A flap covers the display and keys of a robotic mower. Datum: ground under the drive axle; x forward, z up, mm.

- Cover display and keys, x -30 to 39, y ±37, and continue the mower's raised spine: crown z 259 at x -15, 258 at x 25, 254.5 at x 90. Sides lie on the roof, z244 to z240.
- Leave the stop button free: x -87 to -48, y ±40.
- The next hatch begins at x 91.
- Hinge: a fixed 6 mm axle at x 70, z 246.5, between arms at y ±30 to ±33.5. A separate keeper closes the hinge from below, with 2.9 mm screws at x 58, y ±18, z 241.15.
- It opens 84° and then stands on ledges just ahead of the axle. Closed, it rests at (-28, ±65), z 240.
- Load: 10 N pushed against the open flap's far edge.
- Sun and rain; brand colour, unpainted. 30,000 yearly.

Sun and an unpainted brand colour point to ASA, moulded. The skin is 3 mm thick and follows the spine. Its edge stays 0.3 mm above the roof, so it does not rub.

At the rear, a rounded wall runs in a bay round the stop button, which stays reachable with the flap shut. The front edge has no wall, because it swings down and becomes the foot on which the open flap stands.

Two forks, 1.8 mm thick, drop over the axle from above, and the keeper's two bosses stand behind them. So the flap goes on without bending the axle's arms. Two ribs run outside the arms and stiffen the skin there.

The open position is the weak point. A push of 10 N, 130 mm from the axle, meets a lever of only 8.3 mm at the ledges: with the flap shut, the front edge's top lies that far above the axle. That puts about 157 N on the forks, which must be tested.

Forks of 4.2 mm would be thicker than the 3 mm skin over them, and would leave sink marks in its visible face. At 1.8 mm, which their draft brings to 2 mm at the skin, they have two thirds of its thickness. Each fork's front leg, 6.1 mm deep, takes 79 N at 3.15 mm from its root: about 22 MPa, half of ASA's yield stress. The test must be made with forks of this thickness.

CAD program (build123d, mm):

```python
"""Display hatch."""

import math
from functools import cache
from build123d import *

HATCH_T = 3
RIB = 1.6
DRAFT = 1.5
GAP = 0.3
SIDES = (-1, 1)
SMALL_PILOT = 2.3
SMALL_BOSS = 6.4


def paired(points):
    """Each point, and its twin on the other side."""
    return [(p[0], s * p[1], *p[2:]) for p in points for s in (SIDES if p[1] else (1,))]


ROOF = [  # x, crown height, crease (y, z), foot of the side facet (y, z)
    (-160, 245, 133, 243, 180, 196), (-90, 245, 133, 242, 180, 195), (-20, 245, 135, 241, 180, 194), (45, 243, 134, 238, 179, 191),
    (105, 240, 131, 233, 176, 189), (167, 234, 125, 225, 167, 189), (217, 227, 117, 217, 158, 187), (267, 217, 106, 208, 145, 179),
    (317, 203, 93, 196, 128, 167), (362, 187, 78, 181, 107, 155), (395, 173, 66, 169, 92, 143), (432, 155, 52, 153, 74, 128)]
FACET_BULGE, LEDGE_FALL, ROOF_REACH = 1.2, 0.2, 215
HUMP = [  # x, top height, half width of the top, foot (y, z)
    (-70, 259, 60, 83, 244), (-15, 259, 60, 86, 243), (25, 258, 61, 93, 241), (58, 256.5, 62, 99, 239), (90, 254.5, 63, 100, 238),
    (125, 250.5, 62, 98, 235), (170, 243.5, 58, 90, 229), (215, 234.5, 52, 77, 224), (265, 222.5, 42, 56, 214), (325, 198, 30, 40, 191)]
HUMP_CROWN, HUMP_BULGE = 1.5, [3.5, 3, 2, 1, 0.6, 0.6, 0.6, 0.6, 0.5, 0.4]
DISPLAY_HATCH = [(-37, 0), (-37, 50, 2), (-62, 50, 6), (-62, 81, 12), (5, 84, 60), (57, 97.5, 8), (81.5, 62, 8), (81.5, 0)]
DISPLAY_LIP_X, DISPLAY_ROUND = 80.3, 9  # the front edge is square, the rear one round
HINGES = {"display": (70, 246.5), "height": (201, 227)}  # x, z of the axles
HINGE_D, HINGE_HALF, LUG_T, FORK_T = 6, 30, 3.5, 1.8  # thicker forks would leave sink marks in the skin
STIFFENER_Y = HINGE_HALF + LUG_T + 2
KEEPER_X, KEEPER_DROP, KEEPER_SCREW = (-17, 9), HINGE_D / 2 + 2.35, (-12, 18)
HATCH_RESTS = {"display": (-28, 65, 240), "height": (96, 40, 244)}


def tan(degrees):
    return math.tan(math.radians(degrees))


def whole(half):
    """The closed outline of a half that starts and ends on the centre line."""
    inner = half[1:-1]
    return [*inner, *[(p[0], -p[1], *p[2:]) for p in reversed(inner)]]


def outline(corners, inset=0.0):
    """A sketch through corners (x, y, radius), set in by inset."""
    if sum(a[0] * b[1] - b[0] * a[1] for a, b in zip(corners, corners[1:] + corners[:1])) < 0:
        corners = corners[::-1]
    spots, runs = [Vector(*c[:2]) for c in corners], []
    for k, corner in enumerate(corners):
        a, b = (spots[k] - spots[k - 1]).normalized(), (spots[(k + 1) % len(spots)] - spots[k]).normalized()
        turn = math.atan2(a.cross(b).Z, a.dot(b))
        inward, way = Vector(-a.Y - b.Y, a.X + b.X).normalized(), math.copysign(1, turn)
        tip = spots[k] + inward * (inset / math.cos(turn / 2))
        r = max(corner[2] - way * inset, 0.6) if corner[2:] and corner[2] else 0
        lead = r * math.tan(abs(turn) / 2)
        runs.append((tip - a * lead, tip + inward * (way * r * (1 / math.cos(turn / 2) - 1)), tip + b * lead) if r else (tip,))
    edges = []
    for run, after in zip(runs, runs[1:] + runs[:1]):
        if len(run) > 1:
            edges.append(Edge.make_three_point_arc(*run))
        assert (after[0] - run[-1]).dot(after[len(after) // 2] - run[len(run) // 2]) > 0, f"no room for the corner at {run[0]}"
        edges.append(Edge.make_line(run[-1], after[0]))
    return Face(Wire(edges))


def prism(sketch, z0, z1, draft=DRAFT):
    """The sketch at z0, extruded to z1 and narrowing by the draft on its way."""
    face = outline(sketch) if isinstance(sketch, list) else sketch.faces()[0]
    way = Vector(0, 0, abs(z1 - z0))
    solid = Solid.extrude_taper(face, way, draft) if draft else Solid.extrude(face, way)
    return Pos(Z=z0) * (solid if z1 > z0 else solid.mirror(Plane.XY))


def post(at, d, z0, z1, draft=1.0):
    """A round boss or hole, d across at z0 and narrowing by the draft toward z1."""
    plane, h = Plane((at[0], at[1], z0), x_dir=(1, 0, 0), z_dir=(0, 0, z1 - z0)), abs(z1 - z0)
    return Solid.make_cone(d / 2, d / 2 - h * tan(draft), h, plane) if draft else Solid.make_cylinder(d / 2, h, plane)


def boss(at, d, tip, root, draft=1.0):
    """A round boss, d across at its tip."""
    return post(at, d, tip, root, -draft)


def pilot(at, d, mouth, end):
    """A drafted hole for a thread-forming screw."""
    return post(at, d + 0.1, mouth, end, 0.55)


def rib(a, b, tip, root, thick=RIB):
    """A drafted rib from a to b, of that thickness at its tip."""
    a, b = Vector(*a[:2]), Vector(*b[:2])
    along, half = (b - a).normalized(), thick / 2 + abs(tip - root) * tan(0.6)
    across = Vector(-along.Y, along.X) * half
    return prism([(p.X, p.Y) for p in (a - across, b - across, b + across, a + across)], root, tip, 0.6)


def block(x0, x1, y0, y1, z0, z1):
    return Solid.make_box(abs(x1 - x0), abs(y1 - y0), abs(z1 - z0), Plane((min(x0, x1), min(y0, y1), min(z0, z1))))


def across(sketch, y0, y1):
    """A side view (x, z), extruded from y0 to y1."""
    face = outline(sketch) if isinstance(sketch, list) else sketch
    return Solid.extrude(Plane.XZ.offset(-y0) * face, (0, y1 - y0, 0))


def two(solid):
    return [solid, solid.mirror(Plane.XZ)]


def vault(x, points, t, slope, bulges):
    """A section across the mower through points (y, z) from the centre line outward, sunk by t."""
    spots = [Vector(x, *p) for p in points]
    normals = [Vector(0, a.Z - b.Z, b.Y - a.Y).normalized() for a, b in zip(spots, spots[1:])]
    normals = [Vector(0, 0, 1), *((a + b) / (1 + a.dot(b)) for a, b in zip(normals, normals[1:])), normals[-1]]
    left = [p - n * (t * math.hypot(1, slope)) for p, n in zip(spots, normals)]
    left.append(Vector(x, left[-1].Y, 0))
    twin = lambda p: Vector(p.X, -p.Y, p.Z)
    edges = [Edge.make_bezier(twin(left[1]), Vector(x, 0, 2 * left[0].Z - left[1].Z), left[1]), Edge.make_line(left[-1], twin(left[-1]))]
    for a, b, bulge in zip(left[1:], left[2:], [*bulges, 0, 0]):
        run = [a, (a + b) / 2 + Vector(0, a.Z - b.Z, b.Y - a.Y).normalized() * (2 * bulge), b] if bulge else [a, b]
        edges += [(Edge.make_bezier if bulge else Edge.make_line)(*way) for way in (run, [twin(p) for p in run])]
    return Wire(edges)


def slopes(rows):
    near = [(rows[max(k - 1, 0)], rows[min(k + 1, len(rows) - 1)]) for k in range(len(rows))]
    return [(b[1] - a[1]) / (b[0] - a[0]) for a, b in near]


@cache
def roof(t):
    return Solid.make_loft([vault(x, [(0, top), (yc, zc), (yf, zf), (ROOF_REACH, zf - LEDGE_FALL * (ROOF_REACH - yf))], t, slope, [FACET_BULGE])
                            for (x, top, yc, zc, yf, zf), slope in zip(ROOF, slopes(ROOF))])


@cache
def hump(t):
    """The raised spine that the two hatches are part of; its bevels run on under the roof."""
    sections = []
    for (x, top, yt, yf, zf), slope, bulge in zip(HUMP, slopes(HUMP), HUMP_BULGE):
        edge = Vector(yt, top - HUMP_CROWN)
        foot = Vector(yf, zf) + (Vector(yf, zf) - edge).normalized() * 9
        sections.append(vault(x, [(0, top), (edge.X, edge.Y), (foot.X, foot.Y)], t, slope, [bulge]))
    return Solid.make_loft(sections)


def hatch_fittings(which):
    """Under a hatch: two forks that straddle the shell's axle, two ribs outside its arms, two bosses for the keeper, and two feet."""
    (x, z), (xr, yr, zr), r = HINGES[which], HATCH_RESTS[which], HINGE_D / 2 + 0.15
    foot, y = z - KEEPER_DROP, HINGE_HALF - 0.7 - FORK_T / 2
    fork = rib((x - 6, y), (x + KEEPER_X[1] + 0.3, y), foot, z + 16, FORK_T) - across([(x - r - 0.1, foot - 1), (x + r + 0.1, foot - 1), (x + r, z + r, r - 0.1), (x - r, z + r, r - 0.1)], 0, 40)
    stiffener = rib((x + KEEPER_X[0] - 8, STIFFENER_Y), (x + KEEPER_X[1] + 0.3, STIFFENER_Y), foot + 1, z + 16, 2)
    rest = rib((xr - 4, yr), (xr + 4, yr), zr, 262) if which == "display" else rib((xr, yr - 4), (xr, yr + 4), zr, 262)
    return [*two(fork), *two(stiffener), *two(rest), *(boss(p, SMALL_BOSS, foot, z + 20) for p in keeper_screws(which))]


def keeper_screws(which):
    return paired([(HINGES[which][0] + KEEPER_SCREW[0], KEEPER_SCREW[1], HINGES[which][1] - KEEPER_DROP)])


def display_hatch_body(t):
    """Its front edge is open; at the rear a wall runs round the stop button."""
    edge = [(x + 2 * t * (x > 50), y + t * (50 < x < 60), *r) for x, y, *r in DISPLAY_HATCH]
    rear, top = DISPLAY_HATCH[2][0], HUMP[0][1]
    side = outline([(rear - 2, 225), (110, 225), (110, top + 6), (-25, top + 6), (rear + 2, top - 2, DISPLAY_ROUND)], t)
    return hump(t) & prism(outline(whole(edge), t), 238 - t, 262, 4) & across(side, -120, 120)


with BuildPart() as hatch:
    add(display_hatch_body(0))
    add([roof(-GAP), block(DISPLAY_LIP_X, 100, -100, 100, 248, 270)], mode=Mode.SUBTRACT)
    add(display_hatch_body(HATCH_T), mode=Mode.SUBTRACT)
    add([solid & hump(HATCH_T / 2) for solid in hatch_fittings("display")])
    add([pilot(p, SMALL_PILOT, p[2], p[2] + 12) for p in keeper_screws("display")], mode=Mode.SUBTRACT)

result = hatch.part
```
